At the back of a stand-on trike's deck, this crosspiece joins the central spine to the two arms that hold the rear wheel. The spine is a 50 × 40 × 3 mm steel tube, 40 high, ending 180 mm ahead of the rear axle with its middle 15 mm below it; the arms are 6 mm plates with inner faces 54 mm either side of the centre, and the tyre sweeps to 132 mm ahead of the axle. The wheel pushes up with as much as 1,100 N, the deck lives outdoors, and the yearly number is 200.

The wheel's push acts 165 mm behind this piece, so each arm twists its half with 550 N × 165 mm = 91 N·m. A closed tube takes that best: in 30 × 40 × 3 mm S355 the shear is 91,000/(2 × 27 × 37 × 3) = 15 MPa.

Its depth follows the spine. At 40 mm, the spine's top and bottom walls meet the tube as well as its sides, so all four can be welded and the spine's open end is closed. A 30 mm deep tube would leave 10 mm of that end open.

The 30 mm width leaves 18 mm to the tyre. Sawn square to 108 mm, the tube fits between the arms, which close its ends. A 4 mm hole in the middle of the front wall vents it into the spine during welding.

CAD program (build123d, mm):

```python
"""Mid tube, from the middle of its left end: x runs across to the right, y forward to the spine, z up."""

import math
from collections import namedtuple
from build123d import *

Drill = namedtuple("Drill", "at along d depth kind pitch lead", defaults=[None, None, 0])
PITCH = {3: 0.5, 4: 0.7, 5: 0.8, 6: 1.0, 8: 1.25, 10: 1.5, 12: 1.75, 16: 2.0}
VENT_D = 4
PX = (1, 0, 0)
NY = (0, -1, 0)
PZ = (0, 0, 1)


def tan(degrees):
    return math.tan(math.radians(degrees))


TUBE = 30
SPINE_H = 40
SPINE_WALL = 3
FORK_IN = 54
MID_TUBE_L = 2 * FORK_IN
MID_TUBE_HOLES = [Drill((MID_TUBE_L / 2, TUBE / 2, 0), NY, VENT_D, SPINE_WALL + 1)]  # vents into the spine


def place(point, z_dir=PZ, x_dir=None):
    return Plane(point, x_dir=x_dir, z_dir=z_dir).location


def rod(start, way, d, length, mode=Mode.ADD):
    with Locations(place(start, way)):
        Cylinder(d / 2, length, align=(Align.CENTER, Align.CENTER, Align.MIN), mode=mode)


def drill(holes):
    """Cuts the holes; a tapped one runs on at its core size for three pitches."""
    for hole in holes:
        rod(Vector(hole.at) - Vector(hole.along), hole.along, hole.d, hole.depth + 1, Mode.SUBTRACT)
        if hole.lead:
            with Locations(place(hole.at, hole.along)):
                Cone(hole.d / 2 + hole.lead, hole.d / 2, hole.lead, align=(Align.CENTER, Align.CENTER, Align.MIN), mode=Mode.SUBTRACT)
        if hole.kind == "tap":
            pitch = hole.pitch or PITCH[hole.d]
            rod(hole.at, hole.along, hole.d - pitch, hole.depth + 3 * pitch, Mode.SUBTRACT)


def box_section(w, h, wall):
    with BuildSketch(mode=Mode.PRIVATE) as section_:
        RectangleRounded(w, h, 1.5 * wall)
        RectangleRounded(w - 2 * wall, h - 2 * wall, 0.5 * wall, mode=Mode.SUBTRACT)
    return section_.sketch


w = TUBE
h = SPINE_H
wall = SPINE_WALL
length = MID_TUBE_L
holes = MID_TUBE_HOLES
start = 0
end = 0

with BuildPart() as tube:
    extrude(Plane.YZ.offset(-w) * box_section(w, h, wall), length + 2 * w, dir=PX)
    split(bisect_by=Plane((0, 0, 0), z_dir=(1, -tan(start), 0)))
    split(bisect_by=Plane((length, 0, 0), z_dir=(-1, tan(end), 0)))
    drill(holes)

result = tube.part
```
